Two filling needles ride along an arm on a miniature rail block. This part joins them to the block; 100 a year.

- Datum: centre of the block's upright face. "Out" is away from it, "ahead" is away from the cabinet.
- Block: M3 threads on a 20 x 20 square.
- Needles: upright, 5 mm, 18 apart, their middle 97 ahead, axes 18 out.
- A clamp plate, 48 x 23, grips them from outside with two M4 screws, 18 either side of the needles' middle and 2.5 up.
- Belt bracket: sits on a face 16 above the datum, with two M3 screws 3.5 out and 4.5 either side.
- At the rear of the travel it passes a window that allows 15 out, 16.5 down and 32 up. Whatever lies over 60 ahead stays outside.
- Load: 5 N at the needles. Needle height is set by hand.

The window sets the shape. Around the block the part is 13 mm thick, which leaves 2 mm to the window's edge. Only the pad at the front, which never enters, stands out to 16.5 mm to meet the needles.

Between them runs a neck 6 mm thick and 23 high. Five newtons at the needles, 65 mm ahead of the block section, stress it by 325 / 529 = 0.6 MPa when they act up or down. Sideways they bend it across its 6 mm, by 325 / 138 = 2.4 MPa, which is still little for 6061.

Two upright 90° vees in the pad, 2 mm deep, locate the needles. With matching vees in the clamp, a 3 mm gap stays open between the plates, so the screws grip the needles and not each other. Slackened, they let the needles slide.

The block's screws are sunk 4 mm so that their heads do not stand out towards the window. An upstand 6 mm thick rises 10 mm above the belt bracket's face. The part is milled from 6061 flat bar, the seat first and then the vees.

CAD program (FreeCAD, mm):

```python
"""Needle carriage."""

import math
import FreeCAD as App
import Part
from FreeCAD import Vector

LEFT = Vector(-1, 0, 0)
ABOVE = Vector(0, 0, 1)
PITCH = {3: 0.5, 4: 0.7, 5: 0.8, 6: 1.0}
CLEAR = {3: 3.4, 4: 4.5, 5: 5.5, 6: 6.6}
COUNTERBORE = {3: 6.2, 4: 8, 5: 9.5}
RACK_X = -153
RACK_Y = -160
COLUMNS, ROWS, COLUMN_PITCH, ROW_PITCH = 12, 12, 20, 18
PLACES = [((c - (COLUMNS - 1) / 2) * COLUMN_PITCH, (r - (ROWS - 1) / 2) * ROW_PITCH) for c in range(COLUMNS) for r in range(ROWS)]
RAIL12 = dict(w=12, h=8, waist=10, pitch=25, hole=3.5, head=6, sink=4.5, top=13, gap=3, block_w=27, block_l=45.4, steel_l=32.4, holes=(20, 20), thread=3, deep=3.5)
ARM_X = -181
BEAM_W = 22
Y_BLOCK_Y = -117
SLIDE_X = ARM_X - BEAM_W / 2 - RAIL12["top"]
SLIDE_L, SLIDE_T, SEAT_T, SLIDE_Z, SLIDE_TAPER = 64, 13, 7, (-14.5, 16), 10
UPSTAND_Z, UPSTAND_R = 26, 7.5  # it stands beside the belt's lug; its root is round for the cutter
NEEDLE_X, NEEDLES_Y = RACK_X + PLACES[2 * ROWS][0], [RACK_Y + PLACES[row][1] for row in (2, 3)]
NEEDLE_D = 5
CLAMP_L = 48
CLAMP_H = 23
CLAMP_Z = 2.5
CLAMP_GAP = 3
CLAMP_SCREWS_Y = (-18, 18)
CLAMP_Y = sum(NEEDLES_Y) / 2 - Y_BLOCK_Y
PAD_X = NEEDLE_X + CLAMP_GAP / 2 - SLIDE_X
VEE = NEEDLE_D / math.sqrt(2) - CLAMP_GAP / 2  # depth of the grooves that grip a needle
Y_LUG_SCREWS_Y = (-4.5, 4.5)


def corners(w, h):
    return [(x * w / 2, y * h / 2) for x in (-1, 1) for y in (-1, 1)]


def block(x, y, z):
    """A box between two limits on each axis."""
    return Part.makeBox(x[1] - x[0], y[1] - y[0], z[1] - z[0], Vector(x[0], y[0], z[0]))


def span(length, middle=0):
    return middle - length / 2, middle + length / 2


def drill(shape, d, depth, places, way=ABOVE):
    """Holes sunk into the face that looks the given way."""
    for p in places:
        shape = shape.cut(Part.makeCylinder(d / 2, depth, Vector(*p), way * -1))
    return shape


def tap(shape, d, depth, places, way=ABOVE):
    """Blind threads, drilled three pitches deeper."""
    shape = drill(shape, d, depth, places, way)
    return drill(shape, d - PITCH[d], depth + 3 * PITCH[d], places, way)


def counterbore(shape, d, sunk, depth, places, way=ABOVE):
    shape = drill(shape, CLEAR[d], depth, places, way)
    return drill(shape, COUNTERBORE[d], sunk, places, way)


def needle_grooves(face, way, middle):
    """Two vees sunk into the face at that x, which looks the given way along x."""
    vees = []
    for y in (middle - ROW_PITCH / 2, middle + ROW_PITCH / 2):
        points = [(0, -VEE), (-way * VEE, 0), (0, VEE), (0, -VEE)]
        wire = Part.makePolygon([Vector(face + dx, y + dy, -CLAMP_H) for dx, dy in points])
        vees.append(Part.Face(wire).extrude(Vector(0, 0, 2 * CLAMP_H)))
    return vees


def round_corner(shape, y, z, radius):
    """Round the edge that runs along x at that y and z."""
    middle = Vector(PAD_X / 2, y, z)
    return shape.makeFillet(radius, [e for e in shape.Edges if e.CenterOfMass.distanceToPoint(middle) < 0.01])


(low, high), (tip, root) = span(CLAMP_H, CLAMP_Z), span(CLAMP_L, CLAMP_Y)
front, back = span(SLIDE_L)
neck = front - SLIDE_TAPER

outline = [(tip, low), (neck, low), (front, SLIDE_Z[0]), (back, SLIDE_Z[0]), (back, UPSTAND_Z), (front, UPSTAND_Z), (front, high), (tip, high), (tip, low)]
carriage = Part.Face(Part.makePolygon([Vector(0, y, z) for y, z in outline])).extrude(Vector(PAD_X, 0, 0))
carriage = round_corner(carriage, neck, low, 10)
carriage = round_corner(carriage, front, high, UPSTAND_R)

carriage = carriage.cut(block((-SEAT_T, 0), (tip, front), (SLIDE_Z[0], UPSTAND_Z)))
carriage = carriage.cut(block((-SEAT_T, 0), (tip, back), (SLIDE_Z[1], UPSTAND_Z)))
carriage = carriage.cut(block((PAD_X, -SLIDE_T), (root, back), (SLIDE_Z[0], UPSTAND_Z)))
carriage = carriage.removeSplitter()
for vee in needle_grooves(PAD_X, -1, CLAMP_Y):
    carriage = carriage.cut(vee)
carriage = counterbore(carriage, 3, 4, SLIDE_T, [(-SLIDE_T, y, z) for y, z in corners(*RAIL12["holes"])], LEFT)
carriage = drill(carriage, 4, -PAD_X, [(PAD_X, CLAMP_Y + y, CLAMP_Z) for y in CLAMP_SCREWS_Y], LEFT)
carriage = tap(carriage, 3, 7, [(-SEAT_T / 2, y, SLIDE_Z[1]) for y in Y_LUG_SCREWS_Y])

result = carriage.removeSplitter()
Part.show(result)
```
